- This part joins two carbon tubes of a drone's landing gear at a right angle. Both are 20 mm outside and 18 mm inside.
- One tube runs through; the other ends against the joint, 11 mm from the first tube's axis.
- The same part serves at skid and leg, and at leg and brace.
- Neither tube may be drilled, and both must come out again for repair with a hand tool.
- Worst load: the aircraft, 244 N, stands on one leg that leans 22°, so 226 N press along the ending tube.
- Wet paving, detergent, grit.
- 960 a year.

One slit serves two clamps. It starts inside the through bore and runs up the whole branch, so neither tube needs a hole.

The two screws on the branch surely grip only the branch tube, which props the halves apart. The halves hinge in the wall under the through tube, 11.5 mm from its axis and 41.5 mm from the screws. When the branch bore closes by 0.1 mm, the through bore closes by only 0.1 × 11.5 / 41.5 = 0.03 mm, so of 0.1 mm of play 0.07 mm stays, and with these screws alone the through tube could slip. The through sleeve is therefore 12 mm longer at one end, and carries a collar there with a third screw, 21 mm from the branch's axis and 14 mm above the through axis. The slit runs on through this collar, and a 1.5 mm cross cut, from the top down to the through axis, parts it from the rest. Each half of the collar then bends by itself, much like a leaf 14 mm high, 10.5 mm wide and 3 mm thick. At 5,000 N/mm² its end moves by 0.1 mm under 3 × 5,000 × 23.6 × 0.1 / 14³ = 13 N, and the screw pulls with hundreds, so the collar closes on the through tube whatever the branch tube does.

The branch's two screws cross the slit 30 mm above the through axis and 15 mm to each side of the branch's axis. All three are 2.9 mm tapping screws, and pass clear of both tubes. One half has clearance holes and the other pilots, so there are no nuts.

The branch tube stands on a seat with 1 mm of plastic over the through tube's crest. Its 226 N go straight into that tube. The slit takes 3 mm² from under the tube's 60 mm² end: 226 / 57 mm² = 4.0 MPa.

At 960 a year a mould is worthwhile. Glass-filled PA6 holds the screws and doesn't rust. The halves of the mould part in the slit, which widens from 1.5 mm toward the mouth for draft, and a slide forms each bore. The halves also form the cross cut, which widens outward. Walls are about 3 mm.

CAD program (FreeCAD, mm):

```python
"""Tee. The through tube lies along y, the branch along z. One slit opens both bores, and a collar with its own screw grips the through tube."""

import math
import FreeCAD as App
import Part
from FreeCAD import Vector

TAPPING_PILOT = 2.3
TAPPING_CLEAR = 3.3
LEAD_IN = 0.5
TUBE_D = 20
DRAFT = 1
RIB_DRAFT = 0.6
SLIT = 1.5
TEE_D, TEE_L, TEE_H, TEE_SEAT, TEE_EAR, TEE_SCREW = 26, 28, 38, 11, 8, (15, 30)
TEE_COLLAR, TEE_COLLAR_SCREW = 12, (21, 14)  # length beyond the sleeve, with the cross cut; y and z of its screw
X, Y, Z = Vector(1, 0, 0), Vector(0, 1, 0), Vector(0, 0, 1)


def tan(angle):
    return math.tan(math.radians(angle))


def mirrored(half):
    """An outline from its half on +x."""
    return [*half, *((-x, y) for x, y in reversed(half) if x)]


def prism(points, direction):
    return Part.Face(Part.makePolygon([*points, points[0]])).extrude(direction)


def rod(at, along, d, length):
    return Part.makeCylinder(d / 2, length, Vector(*at), along)


def slot(start, end, r):
    """The outline of a slot across x, from centre to centre."""
    along = (end - start).normalize() * r
    side = X.cross(along)
    return Part.Wire([
        Part.LineSegment(start - side, end - side).toShape(),
        Part.Arc(end - side, end + along, end + side).toShape(),
        Part.LineSegment(end + side, start + side).toShape(),
        Part.Arc(start + side, start - along, start - side).toShape(),
    ])


def ear(start, end):
    """A slot that narrows by the draft to both sides of x = 0."""
    sections = [slot(start + X * x, end + X * x, 7.4 / 2 - abs(x) * tan(DRAFT)) for x in (-TEE_EAR, 0, TEE_EAR)]
    return Part.makeLoft(sections, True, True)


def tee_cores():
    """The room for the through tube, and that for the branch tube with the slit."""
    through = rod((0, -TEE_L / 2, 0), Y, TUBE_D, TEE_L + TEE_COLLAR)
    profile = [(0, TEE_SEAT), (TUBE_D / 2, TEE_SEAT), (TUBE_D / 2, TEE_H - LEAD_IN), (TUBE_D / 2 + LEAD_IN, TEE_H), (0, TEE_H)]
    points = [Vector(r, 0, z) for r, z in profile]
    branch = Part.Face(Part.makePolygon([*points, points[0]])).revolve(Vector(0, 0, 0), Z, 360)
    outline = mirrored([(SLIT / 2, TUBE_D / 2 - 1), (SLIT / 2 + TEE_H * tan(RIB_DRAFT), TEE_H)])
    slit = prism([Vector(x, -TEE_L, z) for x, z in outline], Y * (2 * TEE_L))
    return through, branch, slit


(ear_y, ear_z), (collar_y, collar_z) = TEE_SCREW, TEE_COLLAR_SCREW
cut_y, spread = (TEE_L / 2, TEE_L / 2 + SLIT), TEE_D * tan(RIB_DRAFT)

tee = rod((0, -TEE_L / 2, 0), Y, TEE_D, TEE_L + TEE_COLLAR).multiFuse([
    rod((0, 0, 0), Z, TEE_D - 0.4, TEE_H),
    ear(Vector(0, -ear_y, ear_z), Vector(0, ear_y, ear_z)),
    ear(Vector(0, collar_y, 0), Vector(0, collar_y, collar_z)),
]).removeSplitter()
for core in tee_cores():
    tee = tee.cut(core)

# the cross cut frees the collar's upper half
outline = mirrored([(0, cut_y[0]), (TEE_D, cut_y[0] - spread), (TEE_D, cut_y[1] + spread), (0, cut_y[1])])
# the points on the axis stay single, so the outline closes through them
tee = tee.cut(prism([Vector(x, y, 0) for x, y in outline], Z * collar_z))

for y, z in ((-ear_y, ear_z), (ear_y, ear_z), (collar_y, collar_z)):
    tee = tee.cut(rod((0, y, z), X, TAPPING_CLEAR, TEE_EAR))
    tee = tee.cut(rod((0, y, z), -X, TAPPING_PILOT, TEE_EAR))

result = tee.removeSplitter()
Part.show(result)
```
